Between a palletizer's wrist and its bag gripper sits one adapter. Datum: the tool flange's face, on its axis.

- Tool flange above (ISO 9409-1-125-6-M10): rim 160 mm; six M10 threads on a 125 mm circle from 0 degrees; two 10 mm pins on that circle at 30 and 210 degrees, standing out 7 mm.
- An air hose and a cable, up to 11 mm thick, come down 33 mm either side of the axis.
- Two cross bars below, 280 mm long and 40 wide, centred 160 mm either side. Their M6 screws stand 9 mm out of the top, 150 mm from the axis, at ±50 and ±100 mm along the bar.
- Two control blocks hang below by M4 screws at ±22 / ±105 mm.
- Load: 130 kg in all; 170 N m of twist.
- The gripper must come back to the same place after removal.
- 120 a year.

The plate counts against the wrist's load, so it is aluminium 6061-T6, laser-cut to 320 x 280 mm with the seats finished on the mill.

Its thickness follows from the threads. M6 in aluminium wants about 1.5 diameters, which is the 9 mm that the screws offer. Threads 10.5 mm deep, with cores of 12.5, stay blind in 15 mm. Bending hardly matters: 640 N a side x 150 mm, as if the flange gave no help, on the 192 mm left beside the opening, 192 x 15² / 6, gives 13 MPa.

One pin enters a round hole and locates the plate. The other enters a slot, 13 x 10.04 mm, that points at the first and only stops rotation; two round holes would jam on any pitch error. Both are 7.5 mm deep and blind, so a loose pin cannot fall into the line.

Screws and pins alone would also let the plate on half a turn round, with hose and cable on the wrong sides. So it has a dimple in its top, 5 mm wide and 1 mm deep, at 30 degrees and 90 mm from the axis, where it shows 7.5 mm outside the flange's rim. It is set to a like mark on that rim. The flange has no such mark yet: its designer is asked for a dimple of the same size, at 30 degrees and half way up the rim.

An 88 mm opening passes hose and cable. Each bar bears on the outer 20 mm of the plate.

CAD program (CadQuery, mm):

```python
"""Gripper plate."""

import math
import cadquery as cq

PITCH = {3: 0.5, 4: 0.7, 5: 0.8, 6: 1, 8: 1.25, 10: 1.5, 12: 1.75}  # ISO 261 coarse
CLEAR = {3: 3.4, 4: 4.5, 5: 5.5, 6: 6.6, 8: 9, 10: 11, 12: 13.5}  # ISO 273 medium
SLIP = 0.02  # play on each side of the pin in its slot
SIDES = (-1, 1)


def polar(r, angle):
    return (r * math.cos(math.radians(angle)), r * math.sin(math.radians(angle)))


def circle_of(count, pcd, start=0):
    return [polar(pcd / 2, start + 360 * k / count) for k in range(count)]


TOOL_PIN = 10
TOOL_SCREWS = circle_of(6, 125)
TOOL_DOWEL_ANGLE = 30
TOOL_DOWELS = circle_of(2, 125, TOOL_DOWEL_ANGLE)
GRIP_PLATE = (320, 280)
GRIP_PLATE_T = 15
GRIP_OPENING = 88
DOWEL_IN = 7
DOWEL_DEPTH = DOWEL_IN + 0.5  # blind, so that no dowel can drop out
DOWEL_SLOT = (TOOL_PIN + 3, TOOL_PIN + 2 * SLIP)  # one dowel locates the plate; the other clocks it, in a slot that points at the first
SET_MARK = (5, 1)  # a dimple, set to a like one in the flange's rim, as the plate also fits half a turn round: width and depth
SET_MARK_R = 90  # it shows outside the rim
BAR_X = 160
BAR_SCREWS = [(-10, y) for y in (-100, -50, 50, 100)]
BAR_THREAD = 10.5  # their blind thread in the plate, with the tap's lead
VALVE_Y = 105
VALVE_PITCH = 44
UNDER_PLATE_SCREWS = [(x * VALVE_PITCH / 2, y * VALVE_Y) for y in SIDES for x in SIDES]


def holes(points, d, depth, z=0):
    """Cutters from height z: up for a positive depth, down for a negative one."""
    return cq.Workplane("XY", origin=(0, 0, z)).pushPoints(points).circle(d / 2).extrude(depth)


def tapped(body, points, m, depth):
    """A blind thread from below, its core drilled two pitches deeper."""
    return body.cut(holes(points, m, depth, -GRIP_PLATE_T)).cut(
        holes(points, round(m - PITCH[m], 1), depth + 2 * PITCH[m], -GRIP_PLATE_T)
    )


plate = (
    cq.Workplane("XY")
    .rect(*GRIP_PLATE)
    .circle(GRIP_OPENING / 2)
    .extrude(-GRIP_PLATE_T)
    .cut(holes(TOOL_SCREWS, CLEAR[10], -GRIP_PLATE_T))
    .cut(holes(TOOL_DOWELS[:1], TOOL_PIN, -DOWEL_DEPTH))
    .cut(
        cq.Workplane("XY")
        .pushPoints(TOOL_DOWELS[1:])
        .slot2D(*DOWEL_SLOT, angle=TOOL_DOWEL_ANGLE)
        .extrude(-DOWEL_DEPTH)
    )
    .cut(holes([polar(SET_MARK_R, TOOL_DOWEL_ANGLE)], SET_MARK[0], -SET_MARK[1]))
)
plate = tapped(plate, [(s * (BAR_X + x), y) for s in SIDES for x, y in BAR_SCREWS], 6, BAR_THREAD)
plate = tapped(plate, UNDER_PLATE_SCREWS, 4, 8)

result = plate
```
